- Holds the light source and the reading board of a servo motor's optical encoder on either side of a turning glass disc.
- Datum: seat on the motor's rear bracket, plus to the rear; angles about the shaft.
- Bracket: nose 16.96 across, 2 high; three M2 screws at radius 17.6 (90°, 210°, 330°).
- Turning parts: hub 15.5 across from +2.7; disc 29 across, +11.2 to +12.2.
- Light: 3 mm LED with a 3.8 flange, 5.2 high, shining rearward at radius 12, 180°. Two sleeved leads run out to the rim.
- Board: 40.8 across, 1.6 thick, underside at +14.5. Screws 2.2 at radius 17.6 (30°, 150°, 270°); locating hole 2.0 at 166°, slot opposite.
- Reading gap 0.5, held within 0.15 without setting; board true to the shaft within 0.1.
- A cover leaves a radius of 20.9.
- 20,000 a year.

The reading gap comes straight from this part's height, so the plastic must neither creep nor swell. PPS with 40% glass grows only about 14.5 × 25e-6 × 60 = 0.02 mm over 60 K.

A moulded bore would be too loose a datum. It is reamed to 17 in a jig that holds the piece by the same two pegs that locate the board, so board and shaft agree.

Three posts carry the board at +14.5, each stiffened by a curved wall; posts and walls clear the disc by 0.8 or more. The pegs are 1.95 across. Their pillars end 0.3 below the board, so it rests on the posts alone.

The LED sits in a tower that ends 1.5 short of the disc and clears the hub by about 1. Its leads lie in a groove 1.6 wide on a closed floor, away from the bracket. The posts are cored from below to keep the walls even.

The part in CadQuery (millimetres):

```python
"""Encoder carrier. z counts from the flange face at the motor's front; the seat on the rear bracket, the brief's datum, lies at z = 93.3."""

import math
import cadquery as cq

LEAD = 0.3  # lead-in of seats and spigots
DRAFT = 1


def polar(radius, angle):
    return (radius * math.cos(math.radians(angle)), radius * math.sin(math.radians(angle)))


def spots(radius, count, first):
    return [polar(radius, first + 360 * k / count) for k in range(count)]


RELIEF = 10
PILOT_TOP = 93.3
NOSE_D = 17
DISC_AT = 104.5
DISC_T = 1
TRACK_R = 12
OPTIC_GAP = 0.5  # for 256 lines; the pieces' sizes hold it to 0.15, and heat adds 0.08
OPTIC_AT = polar(TRACK_R, 180)
MASK, RECEIVER = (4.4, 4.4, 0.3), (5, 5, 1.5)
BOARD_T = 1.6
ENCODER_BOARD_AT = DISC_AT + DISC_T + OPTIC_GAP + MASK[2] + RECEIVER[2]
ENCODER_R, POST_ANGLE = 17.6, 30
POSTS = spots(ENCODER_R, 3, POST_ANGLE)
POST_D = 4.4
POST_PILOT = 1.9
POST_PILOT_L, POST_CORE_L = 8.6, 4.4
LOCATOR_ANGLE = 166
LOCATOR_D = 1.95
PILLAR_D = 3.2
LOCATORS = spots(ENCODER_R, 2, LOCATOR_ANGLE)
CARRIER_SCREWS = spots(ENCODER_R, 3, 90)
CARRIER_HOLE = 2.3
CARRIER_D, CARRIER_T = 41, 2
GUARD_BORE, GUARD_T, GUARD_ARC, GUARD_TOP = 31, 1.6, 30, 106
LAMP_AT, LAMP_FLOOR, TOWER_D, TOWER_TOP, LAMP_SEAT_D, LAMP_HOLE, LEAD_WAY = 98.5, 94.3, 6.2, 103, 3.9, 3.2, 1.6


def section(points):
    """A half section of (radius, z) points, to revolve about z."""
    return cq.Workplane("XZ").polyline(points).close()


def ring_section(bore, outside, z0, z1):
    """A drafted ring that stands on z0 and has its sizes at z1."""
    slope = (z1 - z0) * math.tan(math.radians(DRAFT))
    return section([(bore / 2 - slope, z0), (outside / 2 + slope, z0), (outside / 2, z1), (bore / 2, z1)])


def cones(points, z, r0, r1, height):
    """Upright cones that stand on z, with radius r0 at the foot and r1 at the top."""
    cone = cq.Solid.makeCone(r0, r1, height)
    return cq.Workplane(origin=(0, 0, z)).pushPoints(points).eachpoint(lambda loc: cone.moved(loc), True)


BOARD_TOP = ENCODER_BOARD_AT + BOARD_T

floor = PILOT_TOP + CARRIER_T
carrier = (
    cq.Workplane(origin=(0, 0, PILOT_TOP))
    .circle(CARRIER_D / 2)
    .circle(NOSE_D / 2)
    .extrude(CARRIER_T)
    .faces("<Z")
    .edges(cq.selectors.RadiusNthSelector(0))
    .chamfer(LEAD)
)

# three posts for the board, each stiffened by a wall
guard = ring_section(GUARD_BORE, GUARD_BORE + 2 * GUARD_T, floor, GUARD_TOP).revolve(GUARD_ARC, (0, 0, 0), (0, 1, 0))
for k in range(len(POSTS)):
    carrier = carrier.union(guard.rotate((0, 0, 0), (0, 0, 1), POST_ANGLE + 120 * k - GUARD_ARC / 2))
carrier = carrier.union(cones(POSTS, floor, POST_D / 2 + 0.15, POST_D / 2, ENCODER_BOARD_AT - floor))
carrier = carrier.union(cones([OPTIC_AT], floor, TOWER_D / 2 + 0.15, TOWER_D / 2, TOWER_TOP - floor))

pins = (
    cq.Workplane(origin=(0, 0, floor))
    .pushPoints(LOCATORS)
    .circle(LOCATOR_D / 2)
    .extrude(BOARD_TOP + LEAD - floor)
)
carrier = (
    carrier.union(cones(LOCATORS, floor, PILLAR_D / 2 + 0.15, PILLAR_D / 2, ENCODER_BOARD_AT - LEAD - floor))
    .union(pins)
    .edges(">Z")
    .chamfer(LEAD)
)

carrier = (
    carrier.copyWorkplane(cq.Workplane(origin=(0, 0, floor)))
    .pushPoints(CARRIER_SCREWS)
    .hole(CARRIER_HOLE, CARRIER_T)
)
carrier = carrier.cut(
    cones(POSTS, ENCODER_BOARD_AT - POST_PILOT_L, POST_PILOT / 2 - 0.1, POST_PILOT / 2, POST_PILOT_L)
).cut(cones(POSTS, PILOT_TOP, 1.1, 1, POST_CORE_L))

# the emitter's seat; its legs and their sleeved leads lie on a closed floor, in a groove that runs out to the rim
groove = (
    cq.Workplane(origin=(0, 0, LAMP_FLOOR))
    .center(OPTIC_AT[0] - RELIEF / 2, OPTIC_AT[1])
    .rect(RELIEF, LEAD_WAY)
    .extrude(TOWER_TOP - LAMP_FLOOR, taper=-DRAFT)
)
carrier = (
    carrier.cut(cones([OPTIC_AT], LAMP_AT, LAMP_SEAT_D / 2, LAMP_SEAT_D / 2 + 0.1, TOWER_TOP - LAMP_AT))
    .cut(cones([OPTIC_AT], LAMP_FLOOR, LAMP_HOLE / 2 - 0.05, LAMP_HOLE / 2 + 0.05, LAMP_AT - LAMP_FLOOR))
    .cut(groove)
)

result = carrier
```
